Output wheel and shaft of a hobby servo. z = 0 is the wheel's underside.
- Driven at 2.6:1 by a 10-tooth nylon pinion, module 0.6, shift +0.3, 25° teeth, 11 mm away, z 0 to 5.4. Above it, a gear comes within 3.65 mm of this axis up to z 8.9.
- Case walls: 8.6 mm from the axis.
- Lower bearing: 10 mm outside, z 0 to 2.5; its outer ring turns with this part. Upper bearing: 6 mm bore, z 9.1 to 11.6.
- A potentiometer's 3 mm shaft, with a 0.8 mm flat, enters from below to z 7.2 and must follow without play.
- Top at z 16.5: standard 25-tooth spline, 5.9 mm over 5.3 mm, 3.8 mm long, for a horn held by a 2.6 x 7 mm tapping screw.
- Fixed stops hang down to z 5.4, from 5.2 mm out; their faces lie 1.5 mm beyond the radial lines at ±100°, counted from the side away from the pinion. At mid-travel the potentiometer's flat faces the pinion.
- Loads: 0.71 N m, and 71 N sideways at z 17.7.
- 100,000 a year, used in damp air.

One moulding in PA6-GF30 replaces a wheel pressed on a shaft, so no joint has to carry the 0.71 N m.

The wheel has 26 teeth, 5.1 mm wide. The lower bearing sits inside it, which saves height and leaves a rim of 2.1 mm under the teeth. Seat and journal are each 0.02 mm tight on their rings.

The spline's root is the weak section: 5.3 mm across, with a 2.2 mm screw hole. The side load acts 5 mm above it and gives 25 MPa in bending. The torque adds 25 MPa in shear, or about 50 MPa combined.

The collar is 6.7 mm across, to pass the gear beside it. The screw hole is 7 mm deep and ends 1.9 mm above the potentiometer's socket. In that socket four short ribs press 0.03 mm into the shaft, two on its flat and two behind, and take up the play.

A nub 3 mm wide, reaching 7.1 mm from the axis, meets the stops at ±100°.

The model, in CadQuery:

```python
"""Output gear."""

from math import acos, cos, pi, radians, sin, tan
import cadquery as cq

DRAFT = 0.6
INSIDE_R = 0.35
WHEEL_4 = (0.6, 26, 0.045)
PRESSURE_ANGLE = 25
ADDENDUM = 0.95
DEDENDUM = 1.15
ROOT_RISE = 0.38
NYLON_BACKLASH = 0.07
OUTPUT_Z, FACE_4 = 26, 5.1
RIM_4, DISH_4 = 5.8, 0.8
PRESS = 0.02
SEAT_PLAY = 0.1
CRUSH_RIB, RIB_LENGTH, RIB_PRESS = 0.6, 2.2, 0.06  # short ribs grip the potentiometer's shaft, and let go at about 35 N
SPLINE_D, SPLINE_ROOT, SPLINE_TEETH, SPLINE_LENGTH, SPLINE_TOP, SPLINE_LEAD_IN = 5.9, 5.3, 25, 3.8, 42.5, 0.2
HORN_PILOT, HORN_PILOT_DEPTH, HORN_PILOT_MOUTH = 2.2, 7, 2.4
BEARING_BORE = 6
BEARING_D = 10
BEARING_WIDTH = 2.5
UPPER_BEARING_Z, COLLAR_D = 35.1, 6.7
NUB_WIDTH = 3
NUB_REACH = 7.1
NUB_HEIGHT = 3.3
POT_SHAFT = 3
POT_FLAT = 0.8
POT_SHAFT_TOP = 33.2
SOCKET_Z = OUTPUT_Z + BEARING_WIDTH + 0.3


def level(z):
    return cq.Workplane("XY", origin=(0, 0, z))


def turned(points):
    """A half section of (r, z) corners, revolved about the upright axis."""
    return cq.Workplane("XZ").polyline(points).close().revolve(360, (0, 0, 0), (0, 1, 0))


def polar(r, angle):
    return r * cos(angle), r * sin(angle)


def teeth(gear, backlash, z):
    """Involute spur teeth at height z, with a tooth on +x."""
    module, count, shift = gear
    alpha, pitch_r = radians(PRESSURE_ANGLE), module * count / 2
    base_r, tip_r, root_r = pitch_r * cos(alpha), pitch_r + module * (ADDENDUM + shift), pitch_r - module * (DEDENDUM - shift)
    at_base = (pi / 2 + 2 * shift * tan(alpha) - backlash / module) / count + tan(alpha) - alpha
    start_r = max(base_r, root_r + ROOT_RISE * module)
    radii = [start_r + (tip_r - start_r) * share for share in (0, 0.15, 0.4, 0.7, 1)]
    flank = [(r, at_base - tan(acos(base_r / r)) + acos(base_r / r)) for r in radii]
    step, foot, tip = 2 * pi / count, flank[0][1], flank[-1][1]
    plan = level(z).moveTo(*polar(start_r, -foot))
    for k in range(count):
        mid = k * step
        plan = (
            plan.spline([polar(r, mid - a) for r, a in flank[1:]], includeCurrent=True)
            .threePointArc(polar(tip_r, mid), polar(tip_r, mid + tip))
            .spline([polar(r, mid + a) for r, a in flank[-2::-1]], includeCurrent=True)
            .threePointArc(polar(root_r, mid + step / 2), polar(start_r, mid + step - foot))
        )
    return plan.close()


def serration(z):
    """The output spline at height z."""
    step, tip_r, root_r = 2 * pi / SPLINE_TEETH, SPLINE_D / 2, SPLINE_ROOT / 2
    tooth = [(root_r, -0.42), (tip_r, -0.1), (tip_r, 0.1), (root_r, 0.42)]
    return level(z).polyline([polar(r, (k + share) * step) for k in range(SPLINE_TEETH) for r, share in tooth]).close()


def flatted(z, play=0.0):
    """The potentiometer's flatted shaft at height z, grown by play on the diameter."""
    r = (POT_SHAFT + play) / 2
    flat = r - POT_FLAT
    half = (r**2 - flat**2) ** 0.5
    return level(z).moveTo(flat, -half).lineTo(flat, half).threePointArc((-r, 0), (flat, -half)).close()


def ribs_at(places, foot, mouth):
    """Upright crush ribs, from the foot of a seat to its mouth, where they run out."""
    r = CRUSH_RIB / 2
    rib = turned([(0, foot), (r, foot), (r, mouth + 0.5), (r / 2, mouth), (0, mouth)]).val()
    return cq.Workplane("XY").pushPoints(places).eachpoint(lambda place: rib.moved(place))


def dish(hub_r, rim_r, mouth, floor, corner=INSIDE_R):
    """What is cored out of a wheel between its hub and its rim."""
    half = (
        cq.Sketch()
        .polygon([(hub_r, mouth), (rim_r, mouth), (rim_r - 0.08, floor), (hub_r + 0.08, floor), (hub_r, mouth)])
        .vertices("<Y")
        .fillet(corner)
    )
    return cq.Workplane("XZ").placeSketch(half).revolve(360, (0, 0, 0), (0, 1, 0))


shoulder, top = UPPER_BEARING_Z - OUTPUT_Z, SPLINE_TOP - OUTPUT_Z
neck, journal_r, seat_r = top - SPLINE_LENGTH, (BEARING_BORE + PRESS) / 2, (BEARING_D - PRESS) / 2
bearing_top, socket_z, web = shoulder + BEARING_WIDTH, SOCKET_Z - OUTPUT_Z, FACE_4 - DISH_4

# wheel, collar, journal and stop nub
gear = teeth(WHEEL_4, NYLON_BACKLASH, 0).extrude(FACE_4)
gear = gear.cut(dish(COLLAR_D / 2 - 0.5, RIM_4, FACE_4, web))
gear = gear.union(turned([(0, web), (COLLAR_D / 2 + 0.08, web), (COLLAR_D / 2, shoulder), (journal_r, shoulder),
                          (journal_r, bearing_top), (SPLINE_D / 2 + 0.01, neck), (0, neck)]))
nub = level(web).center(-NUB_REACH / 2, 0).rect(NUB_REACH, NUB_WIDTH + 0.02).extrude(FACE_4 + NUB_HEIGHT - web, taper=DRAFT)
gear = gear.union(nub)

# spline with its lead-in, and the core hole for the horn screw
gear = gear.union(serration(neck).extrude(SPLINE_LENGTH))
gear = gear.cut(turned([(SPLINE_D / 2 - SPLINE_LEAD_IN, top), (SPLINE_D / 2 + SPLINE_LEAD_IN, top - 2 * SPLINE_LEAD_IN),
                        (SPLINE_D / 2 + SPLINE_LEAD_IN, top)]))
gear = gear.cut(turned([(0, top), (HORN_PILOT_MOUTH / 2, top), (HORN_PILOT / 2 + 0.04, top - 0.4),
                        (HORN_PILOT / 2 - 0.04, top - HORN_PILOT_DEPTH), (0, top - HORN_PILOT_DEPTH)]))

# seat of the lower bearing and socket for the potentiometer
gear = gear.cut(turned([(0, 0), (seat_r + 0.2, 0), (seat_r, 0.3), (seat_r, BEARING_WIDTH), (seat_r - 0.7, BEARING_WIDTH),
                        (seat_r - 0.9, socket_z), (0, socket_z)]))
socket_top, rib_out = POT_SHAFT_TOP + 0.4 - OUTPUT_Z, (CRUSH_RIB - RIB_PRESS) / 2
gear = gear.cut(flatted(socket_z, SEAT_PLAY).extrude(socket_top - socket_z))
gear = gear.cut(flatted(socket_z, 0.5).extrude(0.4, taper=30))

# two ribs on the flat and two behind it leave the feedback no backlash
on_flat = [(POT_SHAFT / 2 - POT_FLAT + rib_out, side * POT_SHAFT / 4) for side in (-1, 1)]
behind = [polar(POT_SHAFT / 2 + rib_out, side * radians(130)) for side in (-1, 1)]
gear = gear.union(ribs_at(on_flat + behind, socket_top, socket_top - RIB_LENGTH))

result = gear
```
